- The hollow upright shaft that turns a robot's arm turret. Heights are from the mid-plane of its worm wheel.
- Worm wheel: bore 45 mm, 40 long, keyed, with a 2 mm shim pack (45 x 55) at each end. A KM9 nut (M45x1.5, 10 high) clamps it from below.
- Slewing bearing: the inner ring has a 55 mm bore, lies from +29 to +44, and has eight M5 threads on a 65 mm circle.
- Shaft seal: 95 mm, from +48 to +60.
- Turret plate: underside at +62, with a 45 mm recess, 5 deep, on the axis.
- A slip ring of 32 mm diameter passes up the middle.
- Nothing may reach below -36.
- Torque 150 N m, 250 at peak; tilting moment from the arm about 550 N m.
- Greased inside; rain above the seal.
- 12 a year.

One turned piece of C45 keeps wheel, bearing, seal and plate on one axis. It is blackened.

From below it has the M45x1.5 thread, a 45 mm wheel seat, a 55 mm seat for the bearing and a 95 mm flange for the seal. A 45 mm spigot enters the plate. The step at +22 stops the wheel's upper shims. The 33 mm bore clears the slip ring by 0.5 all round.

The tilting moment should not pass through the hollow shaft. Eight M5 holes therefore run through the flange, and the plate's screws clamp plate, hub and bearing ring together. The worst screw sees 4 x 550 / (8 x 0.065) = 4.2 kN. Two 8 mm dowels locate the plate. Their holes are drilled and reamed from the plate into the hub with the two screwed together, before blackening, and the two stay a pair.

Two opposite 14 mm keys share the torque. They are 6 mm high and stand 2.5 mm out of the shaft. At 250 N m each bears 5.6 kN on 2.5 x 22 mm in the wheel, or 101 MPa; a single key would bear twice that. Under the keyseats 2.5 mm of wall remains.

CAD program (FreeCAD, mm):

```python
"""Turret hub."""

import math
import FreeCAD as App
import Part
from FreeCAD import Vector

ORIGIN, Z = Vector(0, 0, 0), Vector(0, 0, 1)


def polar(r, angle):
    return (r * math.cos(math.radians(angle)), r * math.sin(math.radians(angle)))


def circle_of(d, count, start=0):
    return [polar(d / 2, start + 360 * k / count) for k in range(count)]


LEAD_IN = 0.5
K6 = 0.01
SLIP = 0.04
CLEAR = {3: 3.4, 4: 4.5, 5: 5.5, 6: 6.6, 8: 9, 10: 11, 12: 12.5, 16: 16.5}
KEY_14 = (14, 6, 36, 3.5)
WHEEL_HUB = 22
PAIR_DOWEL, PAIR_DOWEL_DEPTH = 8, 12  # the blind holes have room for the reamer's lead
TURRET_WORM_Z = 408
TURRET_BEARING_Z = 437
PLATE_Z = 470
SLEW_INNER_HOLES = circle_of(65, 8, 22.5)
TURRET_DOWELS = circle_of(78, 2, 90)


def drilled(d, spots, z, depth):
    """Drills that go down from a face at height z."""
    return [Part.makeCylinder(d / 2, depth, Vector(x, y, z - depth)) for x, y in spots]


def turned(outside, inside, lead=LEAD_IN):
    """A revolve about Z. Both lists run z, d, z, d ... z. Outer corners get a lead-in."""
    def steps(row):
        for z0, d, z1 in zip(row[::2], row[1::2], row[2::2]):
            yield from (Vector(d / 2, 0, z0), Vector(d / 2, 0, z1))
    rim = [*steps(outside), *reversed([*steps(inside)])]
    points = []
    for a, p, b in zip(rim[-1:] + rim, rim, rim[1:] + rim[:1]):
        u, v = (p - a).normalize(), (b - p).normalize()
        broken = u.x * v.z - u.z * v.x > 0.99 and min((p - a).Length, (b - p).Length) > 2.4 * lead
        points += [p - u * lead, p + v * lead] if broken else [p]
    return Part.Face(Part.makePolygon(points + points[:1])).revolve(ORIGIN, Z, 360)


def keyseat(d, key, z, twin=False):
    """The seat of a key (width, height, length, depth in the shaft) on the +x side of a shaft; its twin lies opposite."""
    width, _, length, depth = key
    r, x = width / 2, d / 2 - depth
    low, high = z - length / 2 + r, z + length / 2 - r
    slot = Part.Wire([
        Part.LineSegment(Vector(x, r, low), Vector(x, r, high)).toShape(),
        Part.Arc(Vector(x, r, high), Vector(x, 0, high + r), Vector(x, -r, high)).toShape(),
        Part.LineSegment(Vector(x, -r, high), Vector(x, -r, low)).toShape(),
        Part.Arc(Vector(x, -r, low), Vector(x, 0, low - r), Vector(x, r, low)).toShape(),
    ])
    seat = Part.Face(slot).extrude(Vector(d - x, 0, 0))
    return [seat, seat.rotated(ORIGIN, Z, 180)] if twin else [seat]


ring, top = TURRET_BEARING_Z + 15 - TURRET_WORM_Z, PLATE_Z - TURRET_WORM_Z
hub = turned((-33, 45, -WHEEL_HUB, 42.5, -19, 45 + K6, WHEEL_HUB, 55 + K6, ring, 80, ring + 2, 95, top, 45 - SLIP, top + 4), (-33, 33, top + 4))
hub = hub.cut(keyseat(45, KEY_14, 0, twin=True))
hub = hub.cut(drilled(CLEAR[5], SLEW_INNER_HOLES, top, top - ring))
hub = hub.cut(drilled(PAIR_DOWEL, TURRET_DOWELS, top, PAIR_DOWEL_DEPTH))

result = hub
Part.show(result)
```
